Two of these span the floor rails of a wall printer and carry its mast and control box. We need 600 a year, left and right alike.

Measure y from the near rail's outer face; the far rail's outer face is at 500. Roller carriers, 50 mm wide, bolt on from below with M5 pairs 20 mm apart across the beam, at y = 48 and 452. They reach 25 mm outside the rails.

On top, the mast's foot has 5.5 mm holes at y = 290 and 450, 10 mm outward from the beam's centre line. The control box has M5 threads in its floor at y = 76 and 140, on the centre line, and must come off by hand from below. A cross tie butts against the inner side, with M5 threads at y = −5 and 15, at mid-height. A motor bracket and a stop also attach, and want adjustment along y.

Allow 250 N at mid-span, between rollers 470 mm apart. Dry rooms.

So many neighbours bolt on, some of them adjustable, that a slotted profile saves most of the drilling. I take stock 20 × 40 extrusion in 6063-T6, laid flat. Its upper and lower slots run 10 mm either side of the centre line, just where the roller carriers and the mast's foot want their M5 nuts. The side slots take the motor bracket.

The saw cuts it to 550 mm, so it ends flush with the roller carriers, 25 mm outside each rail. Both ends get a 0.3 mm edge break before anodising.

Only four holes remain. Two of 5.5 mm cross the full 40 mm width at mid-height for the cross tie's screws. Two of 6 mm go straight down the centre line, between the slots, for the box's hand screws.

At mid-span 250 × 470 / 4 = 29,400 N mm acts on a section modulus of about 1,300 mm³. That is 23 MPa, far below the alloy's yield.

CAD program (build123d, mm):

```python
"""Trolley beam. y = 0 is its near end, 25 mm outside the near rail's outer face; z = 0 is its mid-height."""

from functools import cache
from build123d import *

X, Y, Z = Vector(1, 0, 0), Vector(0, 1, 0), Vector(0, 0, 1)
SIDES = (-1, 1)
CLEAR = {3: 3.4, 4: 4.5, 5: 5.5, 6: 6.6, 8: 9.0}
EDGE_BREAK = 0.3
SLOT_20 = dict(mouth=6.2, vee=0.6, lip=1.8, wide=5.5, chamber=3.4, floor=6.1)
CORE_20 = 4.2
BEAM_W, BEAM_H, BEAM_SLOT = 40, 20, 10
TRACK_W = 500
BEAM_OVERHANG = 25
BEAM_L = TRACK_W + 2 * BEAM_OVERHANG
CROSS_BEAM_Y = 5
BOX_KNOB_Y, BOX_KNOB_HOLE = (76, 140), 6


def at(point, up=Z, along=None):
    """A place whose z points along up and whose x points along along."""
    return Location(Plane(point, x_dir=along or (Y if abs(up.X) > 0.9 else X), z_dir=up))


def boss(points, up, d, height, mode=Mode.ADD):
    with Locations(*[at(p, up) for p in points]):
        Cylinder(d / 2, height, align=(Align.CENTER, Align.CENTER, Align.MIN), mode=mode)


def drill(points, face, d, depth):
    """Holes that enter the side which looks along face."""
    boss(points, -face, d, depth, Mode.SUBTRACT)


def outline_of(*points):
    with BuildSketch() as outline:
        Polygon(*points, align=None)
    return outline.sketch


def prism(sketch, axis, start, end, mode=Mode.ADD):
    """Extrudes along x (the sketch holds y, z), y (x, z) or z (x, y)."""
    plane, way = {"x": (Plane.YZ.offset(start), X), "y": (Plane.XZ.offset(-start), Y), "z": (Plane.XY.offset(start), Z)}[axis]
    extrude(plane * sketch, end - start, dir=way, mode=mode)


def slot_outline(mouth, vee, lip, wide, chamber, floor):
    """A T-slot that opens upward at y = 0."""
    half = [(mouth / 2 + vee, 0), (mouth / 2, -vee), (mouth / 2, -lip), (wide, -lip), (wide, -chamber), (wide - floor + chamber, -floor)]
    return outline_of(*[(-x, y) for x, y in half], *half[::-1])


@cache
def section_2040():
    """20 x 40 profile, 6 mm slots, two cores for M5."""
    with BuildSketch() as section:
        RectangleRounded(BEAM_W, BEAM_H, 1.5)
        for s in SIDES:
            with Locations((-BEAM_SLOT, s * BEAM_H / 2), (BEAM_SLOT, s * BEAM_H / 2)):
                add(slot_outline(**SLOT_20), rotation=90 - 90 * s, mode=Mode.SUBTRACT)
            with Locations((s * BEAM_W / 2, 0)):
                add(slot_outline(**SLOT_20), rotation=-90 * s, mode=Mode.SUBTRACT)
        with GridLocations(2 * BEAM_SLOT, 1, 2, 1):
            Circle(CORE_20 / 2, mode=Mode.SUBTRACT)
        half = [(2.7, -8.2), (2.7, -6), (6.1, -2.6), (6.1, 2.6), (2.7, 6), (2.7, 8.2)]
        Polygon(*half, *[(-x, -y) for x, y in half], align=None, mode=Mode.SUBTRACT)
    return section.sketch


with BuildPart() as piece:
    prism(section_2040(), "y", 0, BEAM_L)
    chamfer(piece.faces().filter_by(Axis.Y).edges(), EDGE_BREAK)
    drill([(BEAM_W / 2, BEAM_OVERHANG + CROSS_BEAM_Y + s * BEAM_SLOT, 0) for s in SIDES], X, CLEAR[5], BEAM_W)
    drill([(0, BEAM_OVERHANG + y, BEAM_H / 2) for y in BOX_KNOB_Y], Z, BOX_KNOB_HOLE, BEAM_H)

result = piece.part
```
